Trucks set down stacks of empty wooden pallets in a magazine, often off centre. Two ramps on each side must bring the stack to the middle, with no drive. 120 a year.

- Datum: the magazine's centre line, and the level on which the pallets stand.
- Pallets are 1,000 to 1,200 mm wide and 144 mm high. They need 10 mm of play on each side once down.
- Each ramp is held on the flat side of a guide post centred 690 mm from the centre line. The post is 80 mm wide in that direction.
- The post has two M8 rivet nuts in its 2 mm wall, on its middle, 35 and 145 mm above pallet level.
- A stack weighs up to 160 kg and may land on two ramps of one side.
- Changing pallet width must need no new parts.

The stack's own weight can do the centring if the slope is steep enough. Mine rises 220 mm over 148 mm, about 56° from level. Wood on painted steel sticks only up to some 20°, so the pallet slides.

Below the slope a straight face, up to 80 mm above pallet level, holds the lowest pallet. It stands 510 mm from the centre line for a 1,000 mm pallet. At the top, 300 mm up, the ramp has drawn back to 658 mm and so catches a stack well off centre.

I cut it from 10 mm S235 plate by laser and paint it. Set on edge, it is very stiff under the 0.8 kN that lands on each ramp.

Two level rows of seven round 9 mm holes, spread over 100 mm, let it move outward for a 1,200 mm pallet. The first hole of each row lies on the post's middle for 1,000 mm, and each one nearer the slope suits a pallet 33 mm wider. A width in between takes the next hole nearer the slope, and has up to 17 mm more play on each side than it needs. The weight and the sideways thrust, up to 0.8 kN × tan 56° = 1.2 kN, rest on the screws' shanks.

In slots only the screws' grip would hold the thrust, and even tight screws can slip. A 1,000 mm pallet that comes down against the posts meets the slope 288 mm up, 253 mm above the lower screw. The upper screw must then hold (1.2 kN × 253 mm − 0.8 kN × 40 mm) / 110 mm = 2.5 kN. An M8 in a rivet nut, at some 12 kN of tension and a friction of 0.15, grips only about 1.8 kN. In a round hole its shank takes the load. With all the weight on it as well, that is √(2.5² + 0.8²) = 2.6 kN. On the edge of the rivet nut's 11 mm hole in the post it makes 2,600 N / (11 mm × 2 mm) = 118 N/mm², half of mild steel's yield point.

CAD program (CadQuery, mm):

```python
"""Centring ramp. X runs outward from the guide post's middle, 690 from the magazine's centre line; Y runs up from the level on which the pallets stand."""

import cadquery as cq

CLEAR = {5: 5.5, 6: 6.6, 8: 9, 10: 11, 12: 13.5, 14: 15.5, 16: 17.5, 20: 21}
PALLET_Z = 650
PALLET_SIZE = (1200, 1000, 144)
PALLET_LANE, LANE_TRAVEL = PALLET_SIZE[1] / 2 + 10, 100  # side guides as set for this pallet; they move out for one 1200 wide
MAG_GUIDE_Y = 690
RAMP_T = 10
RAMP_BOLTS_Z = (685, 795)
RAMP_STEPS = 6  # from hole to hole over the travel


def make_centring_ramp():  # the stack's own weight slides it to the middle as it is set down
    face = PALLET_LANE - MAG_GUIDE_Y
    # round holes, so that the screws' shanks take the thrust
    bolts = [(-k * LANE_TRAVEL / RAMP_STEPS, z - PALLET_Z) for z in RAMP_BOLTS_Z for k in range(RAMP_STEPS + 1)]
    return (
        cq.Workplane("XY")
        .polyline([(face, 5), (25, 5), (25, 300), (-32, 300), (face, 80)])
        .close()
        .extrude(RAMP_T)
        .edges("|Z")
        .fillet(6)
        .faces(">Z")
        .workplane(origin=(0, 0, RAMP_T))
        .pushPoints(bolts)
        .hole(CLEAR[8])
    )


result = make_centring_ramp()
```
